Right wall of a quadcopter's removable camera nose. Datum: floor midway between the motors; x right, y forward, z up, mm.

- Stands on the deck (z = 27, behind y = 21.3) and guard (z = 12.3). M2 screws: downward at (17.7, 17.5), upward at (13.2, 61.3).
- Silicone dampers meet its inner face, x = 12.5, at (y, z) = (34.5, 41), (34.5, 16.2), (54.8, 17.8). Neck 3.8 × 0.8, button 5.4 × 0.9.
- Cross bars, 4.2 diameter, enter 0.8 at (78.2, 17.5) and (53, 44). End flats, 1.5 off axis, face −15° and 35° from +y. M2 screws from outside.
- Antenna holder outside: M2 screw (26.5, 42), 2 mm peg (43.6, 39.4).
- Rear hoop at y = 9.3: M2 screw along y at x = 12.3, z = 43.
- Camera screws stay reachable: (63.5, 23.8), and 16 above it, swinging 30° aft.
- Fingers lift the 75 g nose; flight adds 3.5 N.
- 5,000 yearly.

Many small threads and seats in one thin wall call for metal, so I mill it from 7075-T6 and anodise it. The flight load is slight; the dampers set the thickness. A 0.8 mm lip holds the neck, 0.9 mm takes the button and 0.8 mm closes the outside: 2.5 mm. That closed seat serves the front damper, which slides in along a T-slot from the lower window. The other two have open counterbores.

The upward screw's thread is centred only 0.7 mm inside the inner face and would break through it, so a boss thickens the wall there. The hoop's thread gets one for the same reason. A lug takes the downward screw.

Round seats with one flat, 0.8 mm deep, keep the cross bars from turning. Two large windows open onto the camera's screws. Outside, a grip stands out 2.2 mm with two grooves for the fingers. Four slanted gills and a 0.7 mm bevel along front and brow complete it.

The model, in CadQuery:

```python
"""Right side plate."""

from math import atan2, cos, degrees, dist, radians, sin, sqrt, tan
import cadquery as cq

M2 = 2
M2_CLEAR = 2.2
M2_PILOT = 1.6
PLATE_Z, PLATE_T = 25, 2
PLATE_TOP = PLATE_Z + PLATE_T
NOSE_SCREW = (17.7, 17.5)
RING_TOP = 12.3
NOSE_FOOT = (13.2, 61.3)
CAGE_IN, CAGE_OUT = 12.5, 15
SIDE_OUTLINE = [(81, 20), (72.8, 45), (47.6, 47.9), (47.6, 43), (40.5, 43), (38, 45), (21.5, 45), (15.5, 47.2), (9.3, 47.2),
                (9.3, 37), (12.7, 34), (12.7, PLATE_TOP), (22.3, PLATE_TOP), (22.3, RING_TOP), (75, RING_TOP), (79.6, 14.8)]
SIDE_WINDOWS = [[(70.2, 33), (66.6, 42.4), (58, 42.4), (50.8, 37.6), (50.8, 35.4)],
                [(76, 20.5), (72.5, 29.2), (53.3, 31.2), (59, 17.2), (74, 17.2)],
                [(22.4, 40.5), (17.2, 44), (15.3, 42.6), (17, 35.7), (20.5, 35.7)]]
GILLS = [(43.4, 16.9, 2.2), (42, 20.6, 2.8), (40.3, 25, 2.8), (38.5, 29.5, 3.8)]  # rear lower corner and height
GILL_L, GILL_LEAN = 8, 0.38
SCOOP_L, SCOOP_DEPTH = 3.5, 0.5  # ahead of the upper three gills; flat-bottomed
GRIP_OUTLINE, GRIP_OUT, GRIP_SLOPE = [(36.4, 35), (24.6, 35), (24.6, 30), (27.4, 21.6), (40.4, 21.6)], 17.2, 30
GRIP_GROOVES = [(23.2, 35.5), (26.6, 34.3)]  # height and front end
LUG_W, LUG_H, LUG_OUT = 5, 2.6, 20.2
SHOE_Y, SHOE_IN, SHOE_OUT, SHOE_H = (57, 66.6), 11.1, 16.4, 2.2
BRIGHT_EDGE = 0.7
BAR_D, FRONT_BAR, HOOD_SCREW = 4.2, (78.2, 17.5), (53, 44)
BAR_FLAT = 1.5
BARS, BAR_SEAT, BAR_PLAY = [(FRONT_BAR, -15), (HOOD_SCREW, 35)], 0.8, 0.1  # place, and the way of the flats that key their ends into the side plates
HOOP_Y, HOOP_T, HOOP_SCREW, HOOP_BOSS_IN = 6.6, 2.7, (12.3, 43), 10.5
MOUNT_SCREW = (26.5, 42)
MOUNT_PEG = (43.6, 39.4)
DAMPERS = [(34.5, 41), (34.5, 16.2), (54.8, 17.8)]  # before and behind the centre of mass of what they carry
BUTTON_T = 0.9
NECK_D = 3.8
NECK_L = 0.8
BUTTON_D = 5.4
KEYHOLE_W, KEYHOLE_SLIT, KEYHOLE_WAY, KEYHOLE_L = 6, 3.1, 40, 9  # a T-slot from the lower window hides the front damper's button


def level(z):
    return cq.Workplane("XY", origin=(0, 0, z))


def side(x):
    """The plane of outlines given as (y, z)."""
    return cq.Workplane("YZ", origin=(x, 0, 0))


def across(y):
    """The plane of outlines given as (x, z); its normal points aft."""
    return cq.Workplane("XZ", origin=(0, y, 0))


def polar(radius, angle, centre=(0, 0)):
    return (centre[0] + radius * cos(radians(angle)), centre[1] + radius * sin(radians(angle)))


def outline(plane, points):
    return plane.polyline(points).close()


def box_points(x0, x1, y0, y1):
    return [(x0, y0), (x1, y0), (x1, y1), (x0, y1)]


def discs(plane, centres, diameter):
    return plane.pushPoints(centres).circle(diameter / 2)


GILL_OUTLINES = [[(y, z), (y + GILL_L, z), (y + GILL_L - GILL_LEAN * h, z + h), (y - GILL_LEAN * h, z + h)] for y, z, h in GILLS]
LUG_OUTLINE = box_points(NOSE_SCREW[1] - LUG_W / 2, NOSE_SCREW[1] + LUG_W / 2, PLATE_TOP, PLATE_TOP + LUG_H)
SHOE_OUTLINE = box_points(*SHOE_Y, RING_TOP, RING_TOP + SHOE_H)
SHOE_BOSS = box_points(NOSE_FOOT[1] - 2.1, NOSE_FOOT[1] + 2.1, RING_TOP, SIDE_WINDOWS[1][-1][1])
HOOP_BOSS = box_points(HOOP_Y + HOOP_T, HOOP_Y + HOOP_T + 5.8, HOOP_SCREW[1] - 2.4, HOOP_SCREW[1] + 2.4)
GRIP_DROP = (GRIP_OUT - CAGE_OUT) / tan(radians(GRIP_SLOPE))
GROOVE_W, GROOVE_DEPTH, GROOVE_START = 2, 1, 22
CORNER_R, EDGE_R = 1, 1.5  # of the windows and of the outline
HOOP_THREAD, HOOP_DRILLED = 4, 4.7
SCOOPS = [[(y + GILL_L + run, z + h / 2) for run in (-3, SCOOP_L - GROOVE_W / 2 - GILL_LEAN * h / 2)] for y, z, h in GILLS[1:]]  # from end to end
KEYHOLE = [DAMPERS[-1], polar(KEYHOLE_L, KEYHOLE_WAY, DAMPERS[-1])]


def channel(plane, ends, width):
    (x0, y0), (x1, y1) = ends
    angle = degrees(atan2(y1 - y0, x1 - x0))
    return plane.center((x0 + x1) / 2, (y0 + y1) / 2).slot2D(dist(*ends) + width, width, angle)


def bar_seat(x, centre, angle):
    """Round with one flat, for the end of a cross bar."""
    r, flat = BAR_D / 2 + BAR_PLAY, BAR_FLAT + BAR_PLAY
    half = sqrt(r**2 - flat**2)
    return (
        cq.Workplane("YZ", origin=(x, *centre))
        .transformed(rotate=(0, 0, angle))
        .moveTo(flat, -half)
        .lineTo(flat, half)
        .threePointArc((-r, 0), (flat, -half))
        .close()
        .extrude(BAR_SEAT)
        .edges("|X")
        .fillet(0.8)
    )


def groove_outline(plane, z, front):
    return plane.center((front + GROOVE_START) / 2, z).slot2D(front - GROOVE_START, GROOVE_W)


def bright_edge():
    """The bevel along the side plate's front and brow."""
    path = [cq.Vector(0, *p) for p in SIDE_OUTLINE[:3]]
    bevels = []
    for a, b in zip(path, path[1:]):
        way = (b - a).normalized()
        plane = cq.Plane(origin=a - way * 2 + cq.Vector(CAGE_OUT, 0, 0), xDir=(1, 0, 0), normal=way)
        points = [(1, -BRIGHT_EDGE - 1), (-BRIGHT_EDGE - 1, 1), (1, 1)]
        bevels.append(outline(cq.Workplane(plane), points).extrude((b - a).Length + 4))
    return bevels


def make_right_side_plate():
    top = GRIP_OUTLINE[0][1]
    thick = CAGE_OUT - CAGE_IN
    plate = outline(side(CAGE_IN), SIDE_OUTLINE).extrude(thick).edges("|X").fillet(EDGE_R)
    for bevel in bright_edge():
        plate = plate.cut(bevel)
    # finger grip, the lug on the main plate and the shoe on the guard
    plate = plate.union(outline(side(CAGE_OUT), GRIP_OUTLINE).extrude(GRIP_OUT - CAGE_OUT))
    plate = plate.cut(outline(across(41), [(CAGE_OUT, top), (GRIP_OUT, top), (GRIP_OUT, top - GRIP_DROP)]).extrude(18))
    for z, front in GRIP_GROOVES:
        plate = plate.cut(groove_outline(side(GRIP_OUT), z, front).extrude(-GROOVE_DEPTH))
    plate = (
        plate
        .union(outline(side(CAGE_OUT), LUG_OUTLINE).extrude(LUG_OUT - CAGE_OUT))
        .union(outline(side(CAGE_OUT), SHOE_OUTLINE).extrude(SHOE_OUT - CAGE_OUT))
        .union(outline(side(SHOE_IN), SHOE_BOSS).extrude(CAGE_IN - SHOE_IN))
        .union(outline(side(HOOP_BOSS_IN), HOOP_BOSS).extrude(CAGE_IN - HOOP_BOSS_IN))
    )
    for window in SIDE_WINDOWS + GILL_OUTLINES:
        plate = plate.cut(outline(side(CAGE_IN), window).extrude(thick).edges("|X").fillet(CORNER_R))
    for centres, d in (([FRONT_BAR, HOOD_SCREW, MOUNT_PEG], M2_CLEAR), ([MOUNT_SCREW], M2)):
        plate = plate.cut(discs(side(CAGE_IN), centres, d).extrude(thick))
    for ends in SCOOPS:
        plate = plate.cut(channel(side(CAGE_OUT), ends, GROOVE_W).extrude(-SCOOP_DEPTH))
    for centre, angle in BARS:
        plate = plate.cut(bar_seat(CAGE_IN, centre, angle))
    # each damper is buttoned behind a lip
    plate = (
        plate
        .cut(discs(side(CAGE_IN), DAMPERS, NECK_D).extrude(NECK_L))
        .cut(discs(side(CAGE_IN + NECK_L), DAMPERS[:-1], BUTTON_D + 0.2).extrude(thick - NECK_L))
        .cut(channel(side(CAGE_IN), KEYHOLE, KEYHOLE_SLIT).extrude(NECK_L))
        .cut(channel(side(CAGE_IN + NECK_L), KEYHOLE, KEYHOLE_W).extrude(BUTTON_T))
        .cut(discs(level(PLATE_TOP), [NOSE_SCREW], M2_CLEAR).extrude(LUG_H))
        .cut(discs(level(RING_TOP), [NOSE_FOOT], M2).extrude(6))
    )
    for d, depth in ((M2, HOOP_THREAD), (M2_PILOT, HOOP_DRILLED)):
        plate = plate.cut(discs(across(HOOP_Y + HOOP_T), [HOOP_SCREW], d).extrude(-depth))
    return plate


result = make_right_side_plate()
```
